In our 24 V plug the metal body and the cable's screen must both be joined to the earth contact, permanently and without a special tool. Design the one piece that does this, 20,000 a year.

It is pushed on from behind and lies on a plastic cap; heights start there. The earth tail is 2.5 thick, on the axis, and 13.5 high. Six live tails, also 2.5, stand on an 8.4 circle at 30, 90, 150 degrees and so on. Keep 0.5 mm from them.

The cap's 3 mm rim is open from -2 to 76 degrees. There the body's bore, 14 mm, can be reached. A wire ring lies over the rim from 3.1 up, with a gap centred on 0 degrees. The body ends at 7.5. Beyond it is a 15.6 mm chamber, where the fitter solders on the screen.

Two spring contacts and a solder point can all come from one strip, so I blank and form 0.3 mm phosphor bronze, 2.8 wide, and tin it for soldering.

One end curls 270 degrees round the earth tail. Its inside is 2.42 mm, so it grips by 0.08. A straight leg then runs out at 0 degrees, midway between two live tails, with 2.1 - 1.25 - 0.15 = 0.7 mm to each. The other end turns along the bore as a curved leaf and touches it at 60 degrees. The shape here is the fitted one: free, the leaf stands 7 degrees further out, which I estimate gives 3 N, to be tested.

The bends have an inside radius of 0.6 mm, two thicknesses, so the strip doesn't crack.

A tag, 1.4 wide, rises from the leg and leans outward to an eye 11.5 up, beyond the body's end. The eye reaches a radius of 7.25, which leaves 0.55 mm to the chamber's wall.

The model, in build123d:

```python
"""Earth spring. Bonds the shell to earth: a curl grips the earth socket, a leg passes midway between two tails, and a leaf presses the barrel's bore."""

from math import cos, radians, sin, tan
from build123d import *

BARREL_BORE = 14
SOCKET_D = 2.5
STRIP_T, STRIP_W, BEND_R = 0.3, 2.8, 0.75
CURL_GRIP, CURL_ARC, CURL_EXIT = 0.08, 270, 60  # the curl is this much under the earth socket's tail
LEAF_AT = 60
LEAF_ARC = 71
TAG_W, TAG_FOOT_X, EYE_X, EYE_Z, EYE_D, EYE_HOLE = 1.4, 4.4, 6, 11.5, 2.5, 1.4  # solder tag for the cable's screen
CURL_R = (SOCKET_D - CURL_GRIP + STRIP_T) / 2
STRIP_FLAT = (CURL_R + BEND_R) / tan(radians(CURL_EXIT)) - BEND_R / sin(radians(CURL_EXIT))
LEAF_OFFSET = (BEND_R + STRIP_FLAT) / sin(radians(LEAF_AT))
LEAF_R = (BARREL_BORE - STRIP_T) / 2 - LEAF_OFFSET
LEG_FROM = (CURL_R + BEND_R) * sin(radians(CURL_EXIT)) + STRIP_FLAT * cos(radians(CURL_EXIT))
LEG_TO = LEAF_OFFSET * cos(radians(LEAF_AT)) + LEAF_R - BEND_R

with BuildPart() as spring:
    with BuildSketch():
        with BuildLine():
            Line((LEG_FROM, 0), (LEG_TO, 0))
            for x, way, angle, r, arc in ((LEG_FROM, -1, -CURL_EXIT, CURL_R, CURL_ARC), (LEG_TO, 1, 90, LEAF_R, LEAF_ARC)):
                bend = JernArc((x, 0), (way, 0), BEND_R, angle)
                flat = PolarLine(bend @ 1, STRIP_FLAT, direction=bend % 1)
                bow = JernArc(flat @ 1, flat % 1, r, arc)
                PolarLine(bow @ 1, STRIP_FLAT, direction=bow % 1)
        trace(line_width=STRIP_T)
    extrude(amount=STRIP_W, dir=(0, 0, 1))
    with BuildSketch(Plane.XZ):
        Polygon((TAG_FOOT_X - TAG_W / 2, STRIP_W), (TAG_FOOT_X + TAG_W / 2, STRIP_W),
                (EYE_X + TAG_W / 2, EYE_Z), (EYE_X - TAG_W / 2, EYE_Z), align=None)
        with Locations((EYE_X, EYE_Z)):
            Circle(EYE_D / 2)
            Circle(EYE_HOLE / 2, mode=Mode.SUBTRACT)
    extrude(amount=STRIP_T / 2, both=True)

result = spring.part
```
